A control box on a robot for contaminated, dusty buildings needs a seal under its lid, for two boxes a year. The open top measures 180 x 140 mm outside. The two walls at the ends of its length are 2 mm thick, and the two along its length are 6 mm. Six M3 lid screws go into the thicker walls, 67 mm each side of the middle, at the centre and 76 mm to each end. The lid is 145 mm wide and has skirts only at the ends of its length. They leave 185 mm between them, with 2 mm radii at their roots, and the lid closes to 2 mm above the walls.

A flat foam frame is enough, as all four walls end in one plane. I take 3 mm closed-cell sheet, which the lid squeezes to 2 mm.

The thin walls set the width of the foam. A 2 mm edge would press into a narrow strip and miss it if the lid sat a little aside, so the frame is 8.5 mm wide there. On the thicker walls it is 11.5 mm wide, which leaves foam on both sides of the 3.4 mm screw holes and seals around them. Outside, it measures 181 x 145 mm, which keeps it on the lid's flat, just clear of the radii at the skirts.

The inner corners are rounded to 4 mm so that the foam doesn't tear there. It is cut in one piece by a blade, because joints at the corners would be the first places to leak. Bonded to the lid, it comes away with it.

The model, in CadQuery:

```python
"""Carrier gasket."""

import cadquery as cq

CLEAR = {3: 3.4, 4: 4.5, 5: 5.5, 6: 6.6, 8: 9, 10: 11, 12: 13.5, 16: 16.2, 20: 20.5}
GASKET_T = 3

CARRIER_BOX = (180, 140, 106)
BOX_END_T = 6
LID_OVERHANG = 2.5

length, width, _ = CARRIER_BOX

window = (
    cq.Workplane("XY")
    .rect(length - 16, width - 18)
    .extrude(GASKET_T)
    .edges("|Z")
    .fillet(4)
)

gasket = (
    cq.Workplane("XY")
    .rect(length + 1, width + 2 * LID_OVERHANG)
    .extrude(GASKET_T)
    .edges("|Z")
    .fillet(2)
    .cut(window)
    .faces(">Z")
    .workplane(origin=(0, 0, GASKET_T))
    .rarray(length / 2 - 14, width - BOX_END_T, 3, 2)
    .hole(CLEAR[3])
)

result = gasket
```
